On a vertical ball screw an M8 × 1 locknut, 6.5 mm long and 16 mm across, clamps the inner rings of two sealed bearings. The upper bearing ends 3.7 mm below the edge of a service window, inside a housing bore of 18 mm, where no spanner reaches. This piece passes the nut's clamping force to the bearing. The journal is 8 mm; the inner ring's face is 12.5 mm across, with the seal just outside it; the thread ends 13.7 mm above the bearing. The screw's peak thrust is 1,080 N, at up to 3,000 rpm. One goes into each robot, 120 a year.

The length does the work here. At 6 mm the collar lifts the locknut 2.3 mm clear of the window's edge, so a spanner can get at it. The nut then ends 12.5 mm above the bearing, still fully on the thread.

The outside is 12 mm, so the collar presses on the inner ring only and stays off the seal. The bore is 8.1 mm, which slides over the journal and leaves the bearings to do the centring. That leaves 62 mm² of section, and 1,080 N gives 17 MPa on top of the nut's clamping force. C45 carries both easily.

A collar with faces out of square would bend the screw's end as the nut is tightened, so it is turned and both faces are ground.

The model, in OpenSCAD:

```openscad
// Z collar.

$fn = 96;

Z_JOURNAL = 8;
Z_COLLAR_L = 6;

eps = 0.01;

module sleeve(outer, bore, length) {
    difference() {
        cylinder(d = outer, h = length);
        translate([0, 0, -eps])
            cylinder(d = bore, h = length + 2 * eps);
    }
}

sleeve(12, Z_JOURNAL + 0.1, Z_COLLAR_L);
```
